A welding robot stands on a steel pedestal, and its torch must not sway when it brakes. Design the stiffener that goes on each of the column's four sides; 200 a year.

From the column's axis, on top of the foot plate:
- Column: box section 200 square, wall 8, 590 high.
- Foot plate: 420 square. Its anchors sit at the corners, 175 from both middle lines.
- Top plate: 296 square, its underside at 590. The robot's screws come through at the corners, 120 from both middle lines.

The robot tips the pedestal with up to 2.1 kN·m in any direction. Everything is welded together and painted, and people walk past it.

Strength is no issue: the bare column sees about 8 MPa at worst. I am after stiffness, and that comes from steel far from the axis, so the rib is a flat plate standing out from the middle of each face, clear of the anchors and the robot's screws.

It is laser cut from 15 mm S235. At the foot it reaches 195 mm from the axis, which leaves 15 mm of foot plate for the weld. There two opposite ribs add 6.4 × 10⁷ mm⁴ to the column's 3.8 × 10⁷. At the top it reaches 142 mm, 6 mm inside the plate's edge, and props the overhang that the robot's foot bears on. One straight slope joins the two.

The full 590 mm height ties foot, column and top together. All cut edges are broken by 0.4 mm, since they stand at shin height.

The part in build123d (millimetres):

```python
"""Pedestal rib, drawn lying flat: x runs outward from the column's axis, y up from the top of the foot plate, and z through the thickness."""

import math
from collections import namedtuple
from build123d import *

EDGE_BREAK = 0.4  # on cut edges that a hand meets
POST = 60
POST_LOW = 108
FRAME_TOP = 785
TUBE_WALL = 4
RAIL_X = 740
RAIL_W = 50
TOP_RAIL_H = 60
LOW_RAIL_H = 80
RIGGER, RIGGER_R, RIGGER_W, BRACE_LOW, BRACE_ANGLE = 50, 1280, 444, 168, 50
MOUNT_Z = 630  # the pedestal's height, with foot and top plate
BEAM = (150, 250)
BEAM_WALL = 10
BEAM_END_T = 10
PEDESTAL_T = 20
COLUMN = 200
COLUMN_WALL = 8
PEDESTAL_RIB = 15
RIB_REACH = (195, 142)
WAYS = {"+x": Vector(1, 0, 0), "-x": Vector(-1, 0, 0), "+y": Vector(0, 1, 0), "-y": Vector(0, -1, 0), "+z": Vector(0, 0, 1), "-z": Vector(0, 0, -1)}


def sin(degrees):
    return math.sin(math.radians(degrees))


def cos(degrees):
    return math.cos(math.radians(degrees))


def tan(degrees):
    return math.tan(math.radians(degrees))


def outline(corners):
    """A face through corners (u, v), or (u, v, radius) where they are rounded."""
    points, bends = [Vector(c[0], c[1]) for c in corners], []
    for k, (corner, point) in enumerate(zip(corners, points)):
        back, on = (points[k - 1] - point).normalized(), (points[(k + 1) % len(points)] - point).normalized()
        radius, half = corner[2] if len(corner) > 2 else 0, back.get_angle(on) / 2
        reach, rise = radius / tan(half), radius / sin(half) - radius
        bends.append([point + back * reach, point + (back + on).normalized() * rise, point + on * reach] if radius else [point])
    return joined(bends)


def joined(bends):
    """A face from corners (one point) and arcs (three points), with straight lines between them."""
    edges = []
    for bend, after in zip(bends, bends[1:] + bends[:1]):
        if len(bend) == 3:
            edges.append(Edge.make_three_point_arc(*bend))
        if (Vector(after[0]) - Vector(bend[-1])).length > 1e-6:
            edges.append(Edge.make_line(bend[-1], after[0]))
    return Face(Wire(edges))


def prism(face, axis, span, mode=Mode.ADD, taper=0):
    """Extrudes a face along an axis over a span. Its (u, v) are (y, z) for x, (x, z) for y and (x, y) for z."""
    plane = {"x": Plane.YZ.offset(span[0]), "y": Plane.XZ.offset(-span[0]), "z": Plane.XY.offset(span[0])}[axis]
    way, placed = WAYS[("+" if span[1] > span[0] else "-") + axis], plane * face
    extrude(placed if placed.normal_at().dot(way) > 0 else -placed, abs(span[1] - span[0]), way, taper=taper, mode=mode)


def break_edges(part, axis=Axis.Z):
    """Chamfers the cut edges on both faces of a plate, or on both ends of a tube."""
    faces = part.faces().sort_by(axis)
    chamfer(faces[0].edges() + faces[-1].edges(), EDGE_BREAK)


RAIL_FACE = RAIL_X + RAIL_W / 2
RIGGER_Z = FRAME_TOP - RIGGER
BEAM_END_Y = RAIL_X - RAIL_W / 2 - BEAM_END_T


def between_posts(x):
    """Half the free width of a side of the welding table's eight-sided frame, at x from its centre; the rib doesn't depend on it."""
    return (x * sin(22.5) - POST / 2) / cos(22.5)


Tube = namedtuple("Tube", "w h wall length start end", defaults=(0, 0))
TUBES = {
    "post": Tube(POST, POST, TUBE_WALL, FRAME_TOP - POST_LOW),
    "top_rail": Tube(RAIL_W, TOP_RAIL_H, TUBE_WALL, 2 * between_posts(RAIL_X), 22.5, -22.5),
    "low_rail": Tube(RAIL_W, LOW_RAIL_H, TUBE_WALL, 2 * between_posts(RAIL_X), 22.5, -22.5),
    "outrigger_arm": Tube(RIGGER, RIGGER, TUBE_WALL, RIGGER_R - RIGGER - RAIL_FACE),
    "outrigger_bar": Tube(RIGGER, RIGGER, TUBE_WALL, RIGGER_W),
    "brace": Tube(RIGGER, RIGGER, TUBE_WALL, (RIGGER_Z - BRACE_LOW) / sin(BRACE_ANGLE), BRACE_ANGLE, BRACE_ANGLE - 90),
    "deck_beam": Tube(*BEAM, BEAM_WALL, 2 * BEAM_END_Y),
    "column": Tube(COLUMN, COLUMN, COLUMN_WALL, MOUNT_Z - 2 * PEDESTAL_T),
}

height = TUBES["column"].length
with BuildPart() as part:
    prism(outline([(COLUMN / 2, 0), (RIB_REACH[0], 0), (RIB_REACH[1], height), (COLUMN / 2, height)]), "z", (0, PEDESTAL_RIB))
    break_edges(part)

result = part.part
```
